- Clamps two bearings onto the end of a pedal pin, right beside the patient's ankle.
- Datum: the outer face of the outer bearing, a 6203 with a 17 mm bore and an inner ring 24.4 mm across.
- The pin ends 0.3 mm below the datum and is tapped M6. The screw is countersunk, with a head just under 13.5 mm.
- Round the washer is a 38.5 mm opening in the foot's lining, whose face is about 6 mm above the datum. The lining turns round the washer, and neither washer nor screw may stand out of it.
- It stays in sight and is wiped with disinfectant.
- Needed: 800 a year.

Because the pin stops 0.3 mm short, the washer bears on the inner ring and not on the pin, so the screw really clamps the stack. At 24 mm across it covers the ring but stays off the seal.

The thickness is a balance. The countersink for the M6 head is 3.45 mm deep, and I want solid metal under it. At 5 mm thick, 1.55 mm of straight bore remains, and the face still lies about 1 mm below the lining. The head sinks flush, so there is nothing to catch a sock.

I chamfer the outer edge by 1 mm, because the lining turns round it near skin. Stainless 304 stays bright under disinfectant without a coating that the screw would scrape off. It is turned and countersunk from the bar.

CAD program (build123d, mm):

```python
"""Pedal washer. It clamps the inner rings on the pin, and lies with its screw under the face of the foot's lining."""

from build123d import *

CLEAR = {3: 3.4, 4: 4.5, 5: 5.5, 6: 6.6, 8: 9, 10: 11}  # clearance holes
PIN_SCREW = 6
END_WASHER = (24, 5, 13.5)


def rod(diameter, start, end, place=Location()):
    return Solid.make_cylinder(diameter / 2, end - start, Plane.XY.offset(start)).moved(place)


outside, thick, sink = END_WASHER
with BuildPart() as disc:
    add(rod(outside, 0, thick))
    chamfer(disc.edges().sort_by(Axis.Z)[-1], 1)
    with Locations((0, 0, thick)):
        CounterSinkHole(CLEAR[PIN_SCREW] / 2, sink / 2, thick + 1, 90)

result = disc.part
```
